The removable nose of a drone is screwed on from the front, but the frame plate ends short of it. A bracket has to bridge the gap.

Datum: centreline, the plate's top face and its front edge.
- The plate has 3.4 mm holes at x ±70, 18 mm behind the front edge. Beyond x 62 the edge slants back.
- The nose's outer face stands 22.6 mm ahead at plate level, its top tilted forward by 16°. Allow 1.5 mm for its wall.
- M3 screws come through the nose at x ±78, 4.7 and 13.4 mm above the plate, and are undone for every charge.
- An air grille's rim, 1.5 mm thick, lies behind the face and reaches to x ±72.
- A fuse holder stands 12 mm behind the edge, x ±28.
- Load: 22 N from the nose in a 2 g landing.
- 100 a year, outdoors.

Both sides need a firm seat ahead of the plate, in line with each other. One printed PA12 piece does this without a mould.

Two arms, 10 mm wide and 21 mm high, start over the plate's holes and run forward. They toe out by 10 mm over 48 mm, to pass the grille's edge at x 72. Their inner edges stand at x 73.0 at the front face and at x 72.7 behind the grille's rim, which leaves a gap of 0.7 mm at the bottom. A toe-out of 9 mm isn't enough: the edges would stand at x 71.9 behind the rim, and touch it. Their front faces are cut to the nose's 16° slope, 1.5 mm inside its outer face.

Each face has two 4 mm holes for M3 inserts, since these screws are used at every charge. The holes run deeper than the inserts, so the screws' tips don't bottom.

One tapping screw from below holds each arm, and an arm on a single screw could turn. A bar, 6 mm wide and 4 mm high, joins them and stops that. It passes 3 mm in front of the fuse holder.

If one arm takes all 22 N, 42 mm ahead of its screw, its 735 mm³ section sees 1.3 MPa.

The part in CadQuery (millimetres):

```python
"""Chin bracket. Screwed to the belly plate; its two arms take the screws that go through the nose from the front. The plate's top is z = 432 and its front edge y = -238; -Y points forward"""

import math
import cadquery as cq

ARM_Z = 455  # middle of the rotor arms above the floor
BOND = 0.15  # glue line, a side
BLOCK_H = 46
BELLY_TOP = ARM_Z - BLOCK_H / 2
COVER_WALL = 1.2
COVER_HEM = 430
LINING = COVER_WALL + 2 * BOND  # from a cover's outside to what lies behind it: the free side of a formed wall strays
CHIN = cq.Plane(origin=(0, -260, COVER_HEM), xDir=(1, 0, 0), normal=(0, -56, -16))
LUG_H = 11
CHIN_LUG = (70, -220)
PILOT = 2.3
INSERT_D = 4
INSERT_LENGTH = 6
CHIN_SCREW_X = 78
CHIN_SCREW_Y = (7, 16)

CHIN_SCREWS = [(side * CHIN_SCREW_X, y) for side in (1, -1) for y in CHIN_SCREW_Y]

x, y = CHIN_LUG
run = cq.Vector(CHIN_SCREW_X - x + 2, CHIN.origin.y - 8 - y)  # toes out far enough to pass the grille's rim

arms = (
    cq.Workplane("XY", origin=(0, 0, BELLY_TOP))
    .center(x + run.x / 2, y + run.y / 2)
    .slot2D(run.Length + 10, 10, math.degrees(math.atan2(run.y, run.x)))
    .extrude(CHIN_SCREW_Y[1] + 5)
    .mirror("YZ", union=True)
)
bar = cq.Workplane("XY", origin=(0, y - 12, BELLY_TOP)).rect(2 * x, 6).extrude(4)
front = cq.Workplane(CHIN).workplane(offset=-LINING).rect(300, 200).extrude(50)
pilots = (
    cq.Workplane("XY", origin=(0, 0, BELLY_TOP))
    .pushPoints([(x, y), (-x, y)])
    .circle(PILOT / 2)
    .extrude(LUG_H)
)
inserts = (
    cq.Workplane(CHIN)
    .pushPoints(CHIN_SCREWS)
    .circle(INSERT_D / 2)
    .extrude(-(LINING + INSERT_LENGTH + 3))
)

result = arms.union(bar).cut(front).cut(pilots).cut(inserts)
```
